The front half of a walking beetle's back is a removable cover over a servo and a circuit board 47 mm wide, whose wires rise up to 43 mm above the deck. It is carried only along its crown, which rises toward the tail at 19°: measured from the crown's front end, a wooden rail 3 mm wide supports it from 30 to 83 mm and is glued to it. A small ornamental horn is glued on top and needs a flat sloping patch on each side of the crown, about 60 mm along. Someone may press on the crown with 10 N. Fifty are made each year, for dry rooms; with its crate 180 mm wide, the robot leaves ample room at the sides.

Where the rail lies under the crown it takes the press, so the shell itself only has to keep its shape there. Card of 0.3 mm does that at a few grams. It is cut flat and curled over a form, which allows bends in one direction at a time and no domes.

With a rail from 30 to 83 mm, the first 30 mm of the crown miss the 10 N. Pressed at its front end, the card is bent by 10 x 30 = 300 N mm at the rail's tip. A strip 20 mm wide, about a fingertip and nearly flat, would see 300 / (20 x 0.3² / 6) = 1000 MPa, where card bears some 30 MPa; it creases before the curled sides can help. So the rail's designer is asked to run it under the whole crown, from 0 to 85.5 mm: by the same sum, even 3 mm of bare card would see 100 MPa. The rail's post begins some 74 mm behind the front end, so the rail must deepen toward it, to 12 mm: there the press gives 10 x 74 / (3 x 12² / 6) = 10 MPa, which plywood bears. The shell needs no change for this, as its crown is flat from end to end.

Each side turns down in three bends, 11°, 31° and 42°, with radii of 15, 22 and 25 mm. At the widest part the edges end almost upright, at 84°, and the shell is about 78 mm wide there, against the board's 47 mm.

The crown stays flat for 2 mm either side of the middle, so the 3 mm rail has a full glue face.

The second bend runs out at 8.5° to the crown. Between it and the first bend lies a flat facet that widens toward the tail, and there the ornamental horn can be glued.

The blank is 96.5 x 124 mm, with a jagged outline like a beetle's plate.

CAD program (CadQuery, mm):

```python
"""Front shell."""

import math
import cadquery as cq

CARD = 0.3
FRONT_SHELL = [(0, 0), (-10, 9), (-11, 32), (61, 62), (76, 46.5), (70, 38), (78.5, 38), (76, 15), (85.5, 0)]
FRONT_CURL = [((0, 2), 0, -11, 15), ((0, 7), 8.5, -31, 22), ((0, 32), 0, -42, 25)]


def sin(angle):
    return math.sin(math.radians(angle))


def allowance(bend):
    return math.radians(abs(bend[2])) * (bend[3] + CARD / 2)


def line_of(bend):
    return cq.Location(cq.Vector(*bend[0]), cq.Vector(0, 0, 1), bend[1])


def turned(bend, share):
    """The frame on the bend's axis, turned by a share of its angle, in the frame of the line where it starts."""
    return cq.Location(cq.Vector(0, 0, -bend[3]), cq.Vector(1, 0, 0), bend[2] * share)


def past(bend):
    """Where the card that lies past this bend ends up."""
    line = line_of(bend)
    return line * turned(bend, 1) * cq.Location(cq.Vector(0, -allowance(bend), bend[3])) * line.inverse


def strip_of(bend, start, end):
    strip = cq.Workplane().box(800, end - start, 2).translate((0, (start + end) / 2, 0))
    return cq.Workplane(obj=strip.val().moved(line_of(bend)))


def rolled(zone, bend):
    """Lays a flat zone of the blank round the bend's drum."""
    line, radius, angle = line_of(bend), bend[3], abs(bend[2])
    flat = cq.Workplane(obj=zone.val().moved(line.inverse))
    rim = []
    for edge in flat.faces("<Z").edges().vals():
        points = [edge.positionAt(k / 8) for k in range(9)]
        points = [cq.Vector(p.x, radius * sin(angle * (p.y / allowance(bend) - 0.5)), 0) for p in points]
        along_drum = max(abs(p.y - points[0].y) for p in points) < 1e-6
        rim.append(cq.Edge.makeLine(points[0], points[-1]) if along_drum else cq.Edge.makeSpline(points))
    cutter = cq.Solid.extrudeLinear(cq.Wire.assembleEdges(rim), [], cq.Vector(0, 0, 2 * radius))
    drum = cq.Workplane("YZ").circle(radius).extrude(400, both=True)
    underside = drum.intersect(cq.Workplane(obj=cutter)).faces("%CYLINDER").val()
    card = cq.Solid.makeSolid(underside.thicken(CARD).Shells()[0])
    return card.moved(line * turned(bend, 0.5))


def curled(blank, bends):
    """The blank after bending. The bends run from the middle outward; what lies left of a bend's heading moves."""
    rest, frame, pieces = blank, cq.Location(), []
    for bend in bends:
        flat = rest.intersect(strip_of(bend, -400, 0))
        zone = rest.intersect(strip_of(bend, 0, allowance(bend)))
        pieces += [flat.val().moved(frame), rolled(zone, bend).moved(frame)]
        rest = rest.intersect(strip_of(bend, allowance(bend), 400))
        frame = frame * past(bend)
    pieces.append(rest.val().moved(frame))

    card = cq.Workplane(obj=pieces[0])
    for piece in pieces[1:]:
        card = card.union(cq.Workplane(obj=piece), tol=1e-4)
    return card


# the half on the +y side, then both sides
half = cq.Workplane("XY").polyline(FRONT_SHELL).close().extrude(CARD)
result = curled(half, FRONT_CURL).mirror("XZ", union=True)
```
